Parcels must stay dry behind a pair of locker doors, one above the other. Design the seal between the doors and the steel frame behind them.

Measure rearward from the front partition's face and up from the locker floor. The frame plate reaches from 1 to 408 and from 0 to 539. Its openings run from 15 to 371, at heights of 14 to 251 and 273 to 525. The doors' thin front rims press at 7. Their bottom and top rims press at 6 and 259, and at 265 and 533. A rib presses at 376 near the hinges, whose lugs begin at 385.5. All these edges stop 8 mm from the frame when shut.

The seal may push each door back with 130 N at most. Rain, sun, -10 to 40 °C. 600 a year, six per vehicle.

Both doors press on one plane, so one flat piece can seal them: a foam frame with two windows, cut on a steel-rule die. It has no joints at the corners, where strips would leak, and 600 a year repay a simple die.

The foam is 11 mm thick. The door edges stop at 8, so they sink in by 3. With soft closed-cell EPDM foam, which stands rain and sun and doesn't soak, of about 30 kPa on a 3 mm band round a door, 1.28 m of edge pushes back with some 115 N. That is an estimate to be tested.

Outside it measures about 380 by 535. The bars are 12 mm wide, and the middle one is 22 because two doors share it. The rear bar ends at 382.5, 3 mm before the lugs. The windows match the frame's openings, with 6 mm corner radii. It is glued to the frame.

CAD program (CadQuery, mm):

```python
"""Two door seal. y runs rearward from the front partition's face; the locker floor lies at z = 705, and x runs through the foam's thickness."""

import cadquery as cq

DECK_Z = 704
COLUMN_PITCH = 408
TALL_ROWS = (708, 967, 1241)
DOOR_W = 394
DOOR_GAP = 6
DOOR_FRONT_GAP = 6.5
HINGE_EDGE = 8
HINGE_Y = DOOR_FRONT_GAP + DOOR_W - HINGE_EDGE
SHEET_T = 0.8
FLOOR_T = 1
FLOOR_Z, CEILING_Z = DECK_Z + FLOOR_T, TALL_ROWS[-1] + DOOR_GAP / 2
SEAL_T = 11
FRAME_LEGS = (15, 37)
FRAME_LAP = 11
SEAL_SET = 10

rows = TALL_ROWS
inset = 2

front = SHEET_T + inset
bottom = FLOOR_Z + inset

result = (
    cq.Workplane("XY")
    .box(SEAL_T, HINGE_Y - SEAL_SET - front, CEILING_Z - inset - bottom, centered=False)
    .translate((0, front, bottom))
)

for low, high in zip(rows, rows[1:]):
    opening = (
        cq.Workplane("YZ")
        .center((COLUMN_PITCH + FRAME_LEGS[0] - FRAME_LEGS[1]) / 2, (low + high) / 2)
        .rect(COLUMN_PITCH - sum(FRAME_LEGS), high - low - 2 * FRAME_LAP)
        .extrude(SEAL_T)
        .edges("|X")
        .fillet(6)
    )
    result = result.cut(opening)
```
